Please design the wheel-side half of a small gearbox for a classroom robot car, 20,000 a year. Datum: wheel shaft axis, x toward the motor, z outward from the seam.

- **Wheel shaft:** 5.4 mm, leaves through this half; its 7.6 collar ends at z = 7.95. Radial load 13 N.
- **Gears:** tip radius 9.3 on the shaft, 8.7 on a fixed 2 mm pin at (12, 0); gears end at z = 7.1, the pin at 8.4.
- **Motor:** 20 mm round, 15 across its flats (along z), from x = 26.7; front boss 6 mm.
- **Other half:** 1.6 x 2.5 pegs at (-8.3, ±8.3) and (23.9, ±8.9); pilots for 2 x 14 tapping screws at (23.1, ±5). The 2 mm pin is pressed into it.
- **Mounting:** M3 bolts pass at (20.6, ±8.75).
- **Motor strap:** its 5.2 wide window spans x = 31.5 to 37.

Stay within z = 10 and y = ±13. Indoor use, greased gears.

The half has to locate two shafts and a motor, and still close without fitting. I mould it in ABS, with 1.3 mm walls, thinned to 1.0 round the motor, and 0.6 degree draft, drawn along the shaft.

The wheel shaft runs directly in a 5.6 bore. Its land is 1.0 long after the lead-in, so 13 N gives 13 / (5.4 × 1.0) = 2.4 MPa; wear is to be tested. A boss takes the fixed pin in a 2.04 socket, and this pin centres the two halves. The pegs must not fight it. The front two enter slots 1.7 wide and 1.9 long that point at the pin, so they only stop rotation; the rear two have 1.9 holes.

Bosses carry the screws and bolts. The screw heads sink into 4 mm wells, seated at z = 7.7. Behind the gear room an open cradle holds the motor by its flats, and a sloped hook, 1.3 high, catches the strap. A small tab with a 2.6 hole stands at the front.

The model, in CadQuery:

```python
"""Outer case."""

import math
import cadquery as cq

DRAFT = 0.6
LEAD_IN = 0.3  # chamfer at the mouths of bores and slots
PIN_D = 2
CASE_W = 18.8
CASE_H = 22.5
CASE_END = 26
CASE_R = 4
CASE_WALL = 1.3
CRADLE_END, CRADLE_W = 38.3, 17.2
TAB_L, TAB_W, TAB_T, TAB_HOLE = 5, 5, 1.3, 2.6
HOOK_X, HOOK_L, HOOK_W, HOOK_H = 31.5, 5, 4.8, 1.3
BOLT_X = 20.6
BOLT_PITCH = 17.5
CASE_SCREW_X = 23.1
CASE_SCREW_Y = 5
CASE_SCREW_SEAT = 7.7
PEGS, PEG_D, PEG_L = [(-8.3, 8.3), (-8.3, -8.3), (23.9, 8.9), (23.9, -8.9)], 1.6, 2.5
PEG_PLAY, PEG_FLOAT = 0.1, 0.3  # the front pegs' play across their slots; their play along them, and the rear pegs' all round
SHAFT_D = 5.4
MODULE = 0.5
END_PLAY = 0.15
WHEEL_TEETH = 32
PINION_TEETH = 16
GEAR_PIN_X = MODULE * (WHEEL_TEETH + PINION_TEETH) / 2
GEAR_PIN_FLOOR = 8.6
THIRD_Z = (3.1, 4.2, 7.1)
MOTOR_X = 26.7
CAN_D = 20
CAN_AF = 15
MOTOR_BOSS_D = 6


def posts(places, d, z0, z1, taper=0):
    """Round posts or holes from z0 to z1, of diameter d at z0."""
    centres = cq.Workplane("XY", origin=(0, 0, z0)).pushPoints(places)
    if not taper:
        return centres.circle(d / 2).extrude(z1 - z0)
    far = d / 2 - (z1 - z0) * math.tan(math.radians(taper))
    cone = cq.Solid.makeCone(d / 2, far, z1 - z0)
    return centres.eachpoint(lambda loc: cone.moved(loc), True)


def bore(body, places, d, z0, z1, taper=0):
    """Holes with a lead-in at z0."""
    return body.cut(posts(places, d, z0, z1, taper)).cut(
        posts(places, d + 2 * LEAD_IN, z0, z0 + 1.5 * LEAD_IN, 45)
    )


def flatted(d, across):
    """A circle with two flats square to the plane's y."""
    return cq.Sketch().circle(d / 2).rect(d + 1, across, mode="i")


BOLTS = [(BOLT_X, k * BOLT_PITCH / 2) for k in (1, -1)]
CASE_SCREWS = [(CASE_SCREW_X, k * CASE_SCREW_Y) for k in (1, -1)]
CASE_CEILING = CASE_W / 2 - CASE_WALL


def case_plan(inset, end):
    half = CASE_H / 2 - inset
    return (
        cq.Sketch()
        .polygon([(-half, -half), (end, -half), (end, half), (-half, half), (-half, -half)])
        .vertices("<X")
        .fillet(CASE_R - inset)
    )


def gear_room():
    return (
        cq.Workplane("XY")
        .placeSketch(case_plan(CASE_WALL, MOTOR_X - 1.5))
        .extrude(CASE_CEILING, taper=DRAFT)
        .faces(">Z")
        .edges()
        .fillet(0.4)
    )


def motor_room(end=CRADLE_END + 1):
    lean = CAN_AF / 2 * math.tan(math.radians(DRAFT))
    envelope = (
        cq.Workplane("XZ")
        .polyline([(MOTOR_X - lean, 0), (end, 0), (end, CAN_AF), (MOTOR_X + lean, CAN_AF)])
        .close()
        .extrude(CAN_D, both=True)
    )
    boss = cq.Workplane("YZ", origin=(MOTOR_X - 2, 0, 0)).circle(MOTOR_BOSS_D / 2 + 0.05).extrude(3)
    return (
        cq.Workplane("YZ", origin=(MOTOR_X - 1, 0, 0))
        .placeSketch(flatted(CAN_D + 0.2, CAN_AF + 0.1))
        .extrude(end - MOTOR_X + 1)
        .intersect(envelope)
        .union(boss)
    )


def case_shell():
    """What both halves of the gear case share, standing on the seam."""
    front, top = -CASE_H / 2, CRADLE_W / 2
    envelope = (
        cq.Workplane("XZ")
        .polyline([(0, 0), (CRADLE_END, 0), (CRADLE_END - 0.15, CASE_W / 2), (0, CASE_W / 2)])
        .close()
        .extrude(CASE_H, both=True)
    )
    cradle = (
        cq.Workplane("YZ", origin=(CASE_END - 1, 0, 0))
        .placeSketch(flatted(CASE_H - 0.3, CRADLE_W))
        .extrude(CRADLE_END - CASE_END + 1)
        .intersect(envelope)
    )
    tab_plan = (
        cq.Sketch()
        .polygon([
            (front - TAB_L, -TAB_W / 2),
            (front + 1, -TAB_W / 2),
            (front + 1, TAB_W / 2),
            (front - TAB_L, TAB_W / 2),
            (front - TAB_L, -TAB_W / 2),
        ])
        .vertices("<X")
        .fillet(0.8)
    )
    tab = cq.Workplane("XY").placeSketch(tab_plan).extrude(TAB_T, taper=3)
    hook = (
        cq.Workplane("XZ")
        .polyline([(HOOK_X, top), (HOOK_X + HOOK_L, top), (HOOK_X + 1.5, top + HOOK_H), (HOOK_X, top + HOOK_H)])
        .close()
        .extrude(HOOK_W / 2, both=True)
    )
    block_plan = (
        cq.Sketch()
        .polygon([(18, 10.4), (18, 7.6), (22.4, 2.7), (25.5, 3.5), (25.5, 10.4), (18, 10.4)])
        .vertices(cq.selectors.BoxSelector((17, 2, -1), (23, 8, 1)))
        .fillet(1.5)
    )
    block = cq.Workplane("XY").placeSketch(block_plan).extrude(CASE_CEILING + 0.2, taper=-DRAFT)

    shell = (
        cq.Workplane("XY")
        .placeSketch(case_plan(0, CASE_END))
        .extrude(CASE_W / 2, taper=DRAFT)
        .faces(">Z")
        .edges()
        .fillet(0.5)
        .union(cradle)
        .union(tab)
        .union(hook)
        .cut(gear_room())
        .cut(motor_room())
        .union(block)
        .union(block.mirror("XZ"))
        .union(posts(PEGS[:2], PEG_D + 2, 0, CASE_CEILING + 0.2, taper=-DRAFT))
        .cut(posts(BOLTS, 3.26, 0, CASE_W, taper=DRAFT))
    )
    shell = bore(shell, [(0, 0)], SHAFT_D + 0.2, CASE_CEILING, CASE_W)
    return shell.cut(posts([(front - TAB_L / 2, 0)], TAB_HOLE, 0, TAB_T))


case = case_shell().union(posts([(GEAR_PIN_X, 0)], 4.2, THIRD_Z[2] + END_PLAY, CASE_CEILING + 0.2, taper=-2))
case = bore(case, [(GEAR_PIN_X, 0)], PIN_D + 0.04, THIRD_Z[2] + END_PLAY, GEAR_PIN_FLOOR)
case = (
    case.union(posts(CASE_SCREWS, 5.8, CASE_SCREW_SEAT - CASE_WALL, CASE_CEILING + 0.2, taper=-1))
    .cut(posts(CASE_SCREWS, 2.3, 0, CASE_W, taper=DRAFT))
    .cut(posts(CASE_SCREWS, 4, CASE_SCREW_SEAT, CASE_W))
)
for x, y in PEGS[:2]:  # the gear pin centres the halves; these slots point at it and only clock them
    angle = math.degrees(math.atan2(y, x - GEAR_PIN_X))
    for grow, depth, taper in ((0, PEG_L + 2, DRAFT), (2 * LEAD_IN, 1.5 * LEAD_IN, 45)):
        slot = (
            cq.Workplane("XY")
            .pushPoints([(x, y)])
            .slot2D(PEG_D + PEG_FLOAT + grow, PEG_D + PEG_PLAY + grow, angle)
            .extrude(depth, taper=taper)
        )
        case = case.cut(slot)
case = bore(case, PEGS[2:], PEG_D + PEG_FLOAT, 0, CASE_W, DRAFT)

result = case
```
